We need the frame of a pair of locking pliers, which is also the handle in the user's palm. Datum: the moving jaw's pivot, a 4.85 mm pin; x runs rearward, y toward the palm.

- Moving jaw: 6.8 mm thick, turns on the pivot.
- Fixed jaw: a 6.96 mm thick tang, x = -21 to 6, reaching y = 10. A groove in each face, 3.8 mm wide and 0.9 mm deep at y = 2.6, runs forward from the tang's rear edge and ends at x = -16.5. The tang enters from the front, must stop in the right place and is then brazed in with copper, in a furnace.
- Toggle link: 3 mm thick, enters from the side away from the palm. Its round foot, 3.5 mm in radius, slides on a flat at y = 10, its centre between x = 59.5 and 73. A peg stands 1.5 mm out of one side near the foot; the link must not fall out.
- Nut: 7 mm wide, 8.5 mm high, x = 75.5 to 84, bore at y = 6.5. Brazed in along with the jaw. Its M6 screw runs forward between the walls and takes the foot's rearward push.
- Return spring: hooks on near x = 33, y = 5.3; the hook is 3.4 mm inside.
- Plastic grip: pushed on from the rear, with a 4.7 mm barb at x = 46.

The foot pushes rearward and 24.5 degrees toward the palm with up to 6 kN. Oily, damp use. 200,000 a year.

The link has to run inside the frame, so I fold a channel from 1.5 mm C45, 7 mm wide inside, with its back's inner face at y = 10 as the track. A progressive die suits the volume.

With the foot furthest back, the 6 kN acts 20 mm off the section's centre at x = 22: 120 N·m on 111 mm³, plus the direct pull, is about 1,200 MPa at the edge. I therefore harden to 46 HRC, with a yield near 1,350 MPa, and tumble the edges. The hardening comes after the brazing, whose heat of about 1,100 °C would undo it.

From about x = 41 the edges grow into lips, bent in by 43 degrees. The 3.6 mm between them passes the link but not link and peg together, 4.5 mm. They start on a rounded ramp, because a relief notch would raise the stress there. The walls taper toward the nut, and the lips follow them.

Two dimples, 0.6 mm high, stop the tang. A tab lanced from one wall and bent across the channel takes the spring. A 5 mm hole in the back takes the barb. Nickel plating keeps off rust. Hydrogen from the plating can crack steel this hard at its loaded edge, so the frame is baked overnight at about 200 °C straight after.

The part in CadQuery (millimetres):

```python
"""Fixed handle."""

from math import atan2, cos, degrees, radians, sin, sqrt, tan
import cadquery as cq

PIVOT = 5
SHEET = 1.5
CHANNEL, FOLD_R, K_FACTOR = 7, 2.25, 0.43  # one width all along, so that the screw runs clear of the walls
BACK_Y = 11.5  # the back is one straight fold, in line with the screw
HALF, FLAT = CHANNEL / 2, CHANNEL / 2 - FOLD_R
TRACK_Y = BACK_Y - SHEET  # the inside of the back, on which the link's tail slides
FOLD_Y = TRACK_Y - FOLD_R
FRONT_X, END_X = -19.6, 84
NUT_H = 8.5
LIP_X, LIP_RAMP, RAMP_R, LIP_ANGLE, LIP_L = 45, 9, 20, 43, 1.6  # lips that grow out of the walls' edges, keep the link in and wrap the nut
WALL = [(FRONT_X, 6, 6), (-16.6, -2.5, 14), (-12.2, -9.8, 6), (22, -2.2, 80)]
END_Y = TRACK_Y - NUT_H + FOLD_R  # under the grip the walls taper in one straight line to the nut, and the lips fold along it
TAPER = atan2(END_Y - WALL[-1][1], END_X - WALL[-1][0])
LIP_Y = END_Y - (END_X - LIP_X) * tan(TAPER)
DIMPLE_AT, DIMPLE_D, DIMPLE_H = (-14.9, 2.6), 2, 0.6  # pressed before the jaw goes in, not staked after
TAB_AT, TAB_W, TAB_L = (31, 5.3), 1.8, 4  # the spring's tab
BARB_HOLE = 5
FIXED_BARB_X = 46


def allowance(angle):
    """The length of sheet that a bend takes."""
    return radians(angle) * (FOLD_R + K_FACTOR * SHEET)


def curl(workplane, start, angle, leg):
    """The section of the sheet where it bends to the right through angle and runs on for leg; start lies on the inside."""

    def at(r, turn, run=0):
        a = radians(turn)
        return (
            start[0] + r * sin(a) + run * cos(a),
            start[1] - FOLD_R + r * cos(a) - run * sin(a),
        )

    inner, outer = FOLD_R, FOLD_R + SHEET
    return (
        workplane.moveTo(*at(inner, 0))
        .threePointArc(at(inner, angle / 2), at(inner, angle))
        .lineTo(*at(inner, angle, leg))
        .lineTo(*at(outer, angle, leg))
        .lineTo(*at(outer, angle))
        .threePointArc(at(outer, angle / 2), at(outer, 0))
        .close()
    )


def across(x):
    return cq.Workplane("YZ", origin=(x, 0, 0))


LIP_FLAT = allowance(LIP_ANGLE) + LIP_L


def ramp(width):
    """How far along the wall's edge the lip has grown to this width: a straight slant in the flat, rounded at its foot."""
    slant = atan2(LIP_FLAT, LIP_RAMP)
    if width < RAMP_R * (1 - cos(slant)):
        return sqrt(width * (2 * RAMP_R - width)) - RAMP_R * tan(slant / 2)
    return width / tan(slant)


def lip():
    """The inturned edge of the upper wall, along x."""
    inward = cq.Plane(origin=(ramp(0), 0, 0), xDir=(0, -1, 0), normal=(-1, 0, 0))
    body = curl(cq.Workplane(inward), (0, HALF), LIP_ANGLE, LIP_L).extrude(-END_X)
    sections = [
        across(ramp(allowance(angle) + leg))
        .transformed(rotate=(0, 0, angle), offset=(0, FLAT, 0))
        .moveTo(-leg - 3, FOLD_R)
        .rect(6, 6)
        .val()
        for angle, leg in [*((LIP_ANGLE * (k / 5) ** 2, 0) for k in range(6)), (LIP_ANGLE, 2 * LIP_L)]
    ]
    return body.cut(cq.Workplane(obj=cq.Solid.makeLoft(sections, True)))


# half of the channel
part = curl(across(FRONT_X), (FOLD_Y, HALF), 90, FLAT).extrude(END_X - FRONT_X)
part = part.union(
    cq.Workplane("XY")
    .box(END_X - FRONT_X, 20, SHEET, centered=False)
    .translate((FRONT_X, FOLD_Y - 20, HALF))
)

outline = (
    cq.Workplane("XY", origin=(0, 0, -6))
    .polyline([(FRONT_X, 13), *(c[:2] for c in WALL), (END_X, END_Y), (END_X, 13)])
    .close()
    .extrude(12)
)
for x, y, radius in WALL:
    outline = outline.edges(cq.selectors.NearestToPointSelector((x, y, 0))).fillet(radius)
part = part.intersect(outline)

part = part.union(
    lip()
    .rotate((0, 0, 0), (0, 0, 1), degrees(TAPER))
    .translate((LIP_X, LIP_Y, 0))
    .cut(across(END_X).rect(60, 60).extrude(60))
)

# the dimple that locates the jaw
bottom = HALF - DIMPLE_H
dimple = cq.Workplane(
    obj=cq.Solid.makeCone(DIMPLE_D / 2, DIMPLE_D / 2 + DIMPLE_H, DIMPLE_H, pnt=cq.Vector(*DIMPLE_AT, bottom))
)
part = part.union(dimple).cut(dimple.translate((0, 0, SHEET)))

part = part.mirror("XY", union=True)

# the spring's tab is lanced from the lower wall and bent across the channel
part = part.cut(
    cq.Workplane("XY", origin=(*TAB_AT, -HALF))
    .box(allowance(90) + TAB_L, TAB_W, 2 * SHEET, centered=(False, True, True))
)
tab_side = cq.Plane(origin=(TAB_AT[0], TAB_AT[1] - TAB_W / 2, -HALF), xDir=(1, 0, 0), normal=(0, 1, 0))
part = part.union(curl(cq.Workplane(tab_side), (0, 0), 90, TAB_L).extrude(TAB_W))

part = part.cut(cq.Workplane("XY", origin=(0, 0, -CHANNEL)).circle(PIVOT / 2).extrude(2 * CHANNEL))

# for the grip's barb
part = part.cut(cq.Workplane("XZ", origin=(FIXED_BARB_X, BACK_Y, 0)).circle(BARB_HOLE / 2).extrude(HALF))

result = part
```
